A cabinet door turns by 100° on three hinges, 1,280 mm from the lowest to the highest, and each needs a pin. From below, a hinge consists of a fixed leaf 8 mm thick with a reamed 8 mm hole, a plastic washer of 1.6 mm and the door's leaf, 8 mm thick with an 8.2 mm hole. The pin goes in from above, must stay in the fixed leaf by itself and let the door turn. The door weighs about 400 N, centred 400 mm from the hinges, and someone may lean on its free edge, 750 mm out, with 500 N. It is opened for service only, in a dusty plant. To lift the door off, the pins are driven out. 72 a year.

Weight and leaning pull the top hinge sideways with (400 × 0.4 + 500 × 0.75) / 1.28 = 420 N. The door's leaf bears about 5.6 mm above the fixed one, so an 8 mm pin bends at about 47 MPa.

The shank is 8.03 mm: a light press in the reamed hole, and 0.17 mm of play in the door's leaf. It is one plain diameter, so there is no step to turn or to place. Its 17.5 mm length ends just inside the fixed leaf, where a drift can reach it from below. The head, 13 mm wide and 3 mm high, keeps the door from lifting. Driven right down, it would pinch the door's leaf against the washer, so the pin goes in only until the head touches a 0.2 mm feeler laid on that leaf, which is then pulled out.

I turn it from 303 stainless bar, which cuts freely and needs no coating that would upset the press fit. A 0.6 mm chamfer leads the end in.

The model, in build123d:

```python
"""Hinge pin."""

import math
from functools import cache
from build123d import *

HINGE_T = 8
HINGE_PIN = 8
HINGE_PIN_PROFILE = [(0, -2 * HINGE_T - 1.5), (HINGE_PIN / 2 + 0.015, -2 * HINGE_T - 1.5, 0.6), (HINGE_PIN / 2 + 0.015, 0), (6.5, 0), (6.5, 3, 0.6), (0, 3)]


def outline(corners):
    """A sketch through corners (x, y) or (x, y, radius)."""
    area = sum(a[0] * b[1] - a[1] * b[0] for a, b in zip(corners, [*corners[1:], corners[0]]))
    with BuildSketch() as sketch:
        Polygon(*[c[:2] for c in (corners if area > 0 else corners[::-1])], align=None)
        for x, y, radius in (c for c in corners if len(c) > 2):
            fillet(sketch.vertices().sort_by_distance((x, y, 0))[0], radius)
    return sketch.sketch


def chamfered(profile):
    """The corners of a turned profile (radius, z), with its chamfers drawn out."""
    corners = []
    for before, corner, after in zip([profile[-1], *profile], profile, [*profile[1:], profile[0]]):
        for other in (before, after) if len(corner) > 2 else ():
            part = corner[2] / math.dist(corner[:2], other[:2])
            corners.append((corner[0] + (other[0] - corner[0]) * part, corner[1] + (other[1] - corner[1]) * part))
        corners += [corner] * (len(corner) == 2)
    return corners


def turned(profile, mode=Mode.ADD):
    revolve(Plane.XZ * outline(chamfered(profile)), Axis.Z, mode=mode)


def plain_turning(profile):
    with BuildPart() as part:
        turned(profile)
    return part.part


@cache
def make_hinge_pin():
    return plain_turning(HINGE_PIN_PROFILE)


result = make_hinge_pin()
```
